- We need 4,000,000 a year of a flat side wall for a circuit breaker's arc chute. Two walls hold a stack of twelve steel plates apart and keep the arc between them.
- Datum: centre of the wall; X along the stack, Y along the plates.
- Plates: 0.6 mm thick, 20 mm long in Y, at 1.2 mm pitch, with middles from X = -6.6 to 6.6 mm.
- Each plate has one tab a side, 4 mm long and 0.5 mm proud. On this side the tabs' middles alternate between Y = 4 and Y = -4 mm, starting with 4 at X = -6.6. On the opposite side each plate's tab is at the other height.
- The stack must hold together while it is carried to the case.
- Room: 15.2 mm in X between a live metal runner and a ledge of the case, 20.2 mm in Y between two more ledges, and 0.6 mm from the plates' edges to the case wall.
- Duty: arcs from faults up to 4.5 kA, about 325 V along the stack, and hot gas.

An insulating sheet has to stand beside an arc and keep 0.6 mm gaps between steel plates. Vulcanised fibre suits this because it chars instead of melting; a softened thermoplastic would let the plates drift together.

The sheet is 0.5 mm thick, so the tabs end flush with its outer face and 0.1 mm remains to the case wall. At 15 x 20 mm it covers the plates' full length and has 0.2 mm of play in X between runner and ledge.

Each slot is 0.6 x 3.9 mm. The 4 mm tab is 0.1 mm longer than its slot, and that squeeze holds the stack together until it is in the case.

The slots stand in two staggered rows, which leaves webs of 1.8 mm between neighbours. In a single row they would be only 0.6 mm. The strips outside the end slots are still 0.6 mm, because runner and ledge leave no more length.

Turned over, the same piece fits the opposite side, so one die serves both. At four million a year a hard compound die pays: it pierces all twelve slots and blanks the outline in one stroke.

CAD program (CadQuery, mm):

```python
"""Chute cheek."""

import cadquery as cq

PLATES = 12
ARC_T = 0.6
ARC_PITCH = 1.2
ARC_LONG = 20
TAB = 4
TAB_AT = 4
CHEEK_SIZE, CHEEK_R, CHEEK_SLOT = (15, ARC_LONG, 0.5), 0.5, (ARC_T, TAB - 0.1)
SLOTS = [((k - (PLATES - 1) / 2) * ARC_PITCH, (-1)**k * TAB_AT) for k in range(PLATES)]

cheek = (
    cq.Workplane("XY")
    .box(*CHEEK_SIZE)
    .edges("|Z")
    .fillet(CHEEK_R)
    .faces(">Z")
    .workplane(origin=(0, 0, 0))
    .pushPoints(SLOTS)
    .rect(*CHEEK_SLOT)
    .cutThruAll()
)

result = cheek
```
